- Takes the drive from a servo's motor pinion and passes it to a smaller pinion fixed in its centre.
- Datum: the wheel's underside, on its axis.
- Motor pinion: 12 teeth, module 0.25, 20°, profile shift +0.3, at 8.9 mm centres; its teeth reach from 0.3 mm below the datum to 1.5 mm above. Reduction wanted: 4.9 : 1.
- Centre pinion: 10 teeth, module 0.3, shift +0.4. Its lower 1.0 mm is turned down to 3.3 mm over the tips and enters from above.
- A fixed deck lies 0.4 mm below the datum, and another wheel turns 1.5 mm above it. That wheel can come closer by up to 0.35 mm through float and tilt.
- 0.056 N·m at stall, 4,500 rpm, greased.
- 50,000 wheels a year.

With 12 teeth on the motor, 59 teeth give 4.92 : 1. The 8.9 mm centres then call for a shift of -0.2, and the wheel is 15.15 mm across.

It is 1.0 mm thick, as long as the pinion's reduced end. That leaves 0.5 mm to the wheel above, more than the 0.35 mm of float and tilt. The tooth force is only 8 N, so this face is wide enough.

I metal-injection mould it, because the tool forms all 59 fine teeth at once, and case-harden it against wear at 4,500 rpm.

The centre hole is broached to the form of the pinion's own teeth. It is 0.01 mm tight on their tips, which centres the wheel, and line to line on the flanks, which carry the torque. At stall they share about 38 N, under 20 MPa, so no key or weld is needed. A countersink on the upper face leads the pinion in.

CAD program (CadQuery, mm):

```python
"""First wheel."""

import cadquery as cq
from math import acos, cos, pi, radians, sin, tan


class Gear:
    def __init__(self, module, teeth, shift, tip, backlash):
        self.module, self.teeth, self.shift, self.tip = module, teeth, shift, tip
        self.backlash = backlash  # off each tooth


PRESSURE_ANGLE = 20
FAST_BACKLASH, BACKLASH = 0.025, 0.015  # in the motor pinion's mesh, and in the centre pinion's
FIRST_WHEEL, FIRST_PINION = Gear(0.25, 59, -0.2, 15.15, FAST_BACKLASH), Gear(0.3, 10, 0.4, 3.8, BACKLASH)
EDGE = 0.1  # broken edges
STUB_D, STUB_L, SOCKET_PILOT = 3.3, 1.0, 2.7
STUB_GRIP = 0.01  # interference on the stub's ground tips only; its flanks fit line to line and carry the torque


def polar(radius, angle):
    return radius * cos(angle), radius * sin(angle)


def root_radius(gear):
    return gear.module * (gear.teeth / 2 - 1.25 + gear.shift)


def base_radius(gear):
    return gear.module * gear.teeth / 2 * cos(radians(PRESSURE_ANGLE))


def half_tooth(gear, radius):
    """Half the angle that a tooth takes up at this radius; inside the base circle its flanks are radial."""
    pressure = radians(PRESSURE_ANGLE)
    thickness = gear.module * (pi / 2 + 2 * gear.shift * tan(pressure)) - gear.backlash
    roll = acos(min(1.0, base_radius(gear) / radius))
    return thickness / (gear.module * gear.teeth) + tan(pressure) - pressure - tan(roll) + roll


def tooth_gaps(gear, height):
    """All gaps of a gear that has a tooth on +X."""
    root, rim, middle = root_radius(gear), gear.tip / 2 + 0.02, pi / gear.teeth
    foot = max(root, base_radius(gear))
    radii = [foot + (rim - foot) * share for share in (0, 0.15, 0.4, 0.7, 1)]
    flank = [polar(r, half_tooth(gear, r) - middle) for r in radii]
    opposite = [(x, -y) for x, y in reversed(flank)]
    corner = polar(root, half_tooth(gear, root) - middle)

    outline = cq.Workplane("XY").moveTo(*corner)
    if foot > root:
        outline = outline.lineTo(*flank[0])
    outline = (
        outline.spline(flank[1:], includeCurrent=True)
        .lineTo(rim + gear.module, 0)
        .lineTo(*opposite[0])
        .spline(opposite[1:], includeCurrent=True)
    )
    if foot > root:
        outline = outline.lineTo(corner[0], -corner[1])
    gap = outline.threePointArc((root, 0), corner).close().extrude(height).val()

    return (
        cq.Workplane("XY")
        .polarArray(0, 180 / gear.teeth, 360, gear.teeth)
        .eachpoint(lambda loc: gap.moved(loc))
    )


def socket_room():
    """The broached hole that takes the pinion's stub, with the countersink that leads the stub in from the top."""
    mouth = (STUB_D - EDGE) / 2
    lead_in = (
        cq.Workplane("XZ")
        .polyline([(0, STUB_L), (mouth, STUB_L), (mouth / 2, STUB_L - mouth / 2), (0, STUB_L - mouth / 2)])
        .close()
        .revolve(360, (0, 0, 0), (0, 1, 0))
    )
    return (
        cq.Workplane("XY")
        .circle((STUB_D - STUB_GRIP) / 2)
        .extrude(STUB_L)
        .cut(tooth_gaps(FIRST_PINION, STUB_L))
        .union(cq.Workplane("XY").circle(SOCKET_PILOT / 2).extrude(STUB_L))
        .union(lead_in)
    )


def first_wheel_blank():
    r = FIRST_WHEEL.tip / 2
    return (
        cq.Workplane("XZ")
        .polyline([(0, 0), (r, 0), (r, STUB_L - EDGE), (r - EDGE, STUB_L), (0, STUB_L)])
        .close()
        .revolve(360, (0, 0, 0), (0, 1, 0))
        .cut(tooth_gaps(FIRST_WHEEL, STUB_L))
    )


result = first_wheel_blank().cut(socket_room())
```
